Background: a drone lands on four telescopic legs. This part is the foot: it ends the moving plunger and shields the sliding joint from dust and knocks.

Heights are from its underside, leg fully out:

- The plunger, 9.7 mm across, stands at 5 mm and is tapped M3, 8.5 mm deep.
- The fixed leg tube, 12 mm outside, ends at 21.8 mm. The foot rises 15 mm round it.
- A rubber ring, 9.5 mm bore and 1.8 mm cord, lies round the plunger's base and meets the tube's end in a hard landing.
- The leg's brace begins at 55 mm, so 40 mm is left at full travel.
- A 16 mm rubber pad is bonded underneath.
- Loads: 55 N upward in a landing, 27 N sideways, 220 N in a drop.

We need 80 a year.

Everything about this foot is round, so it is turned from nylon rod. PA6 is tough enough for knocks on concrete, and 80 a year is no case for a mould.

It is a cup 17 mm across and 25 mm high. The 13 mm bore leaves 0.5 mm round the leg tube, and with the leg out the rim still covers the tube's last 3 mm, so the joint is never open. At full travel the rim stays 15 mm below the brace.

The floor is 5 mm thick. A 2 mm recess beneath sinks the screw's head, and the pad then covers it and keeps it in. That leaves 3 mm under the head, and a 10 mm screw reaches 7 mm into the plunger. In a drop, at most 220 N comes through the rubber ring onto about 59 mm² of floor, or 3.7 MPa.

Three shallow grooves run round the outside; the wall behind them is still 1.5 mm.

The part in CadQuery (millimetres):

```python
"""Foot cup."""

import cadquery as cq

M3_CLEAR = 3.4
CUP_D, CUP_H, CUP_BORE, CUP_FLOOR = 17, 25, 13, 5
CUP_GROOVES, CUP_GROOVE_W, CUP_GROOVE_D = (5, 10, 15), 2, 16
CUP_RECESS_D, CUP_RECESS_H = 6.5, 2

part = cq.Workplane("XY").circle(CUP_D / 2).extrude(CUP_H).faces(">Z").edges().chamfer(1)

for z in CUP_GROOVES:
    groove = (
        cq.Workplane("XY", origin=(0, 0, z))
        .circle(CUP_D / 2)
        .circle(CUP_GROOVE_D / 2)
        .extrude(CUP_GROOVE_W)
    )
    part = part.cut(groove)

result = (
    part.faces(">Z")
    .workplane(origin=(0, 0, CUP_H))
    .cboreHole(M3_CLEAR, CUP_BORE, CUP_H - CUP_FLOOR)
    .faces("<Z")
    .workplane(origin=(0, 0, 0))
    .hole(CUP_RECESS_D, CUP_RECESS_H)
)
```
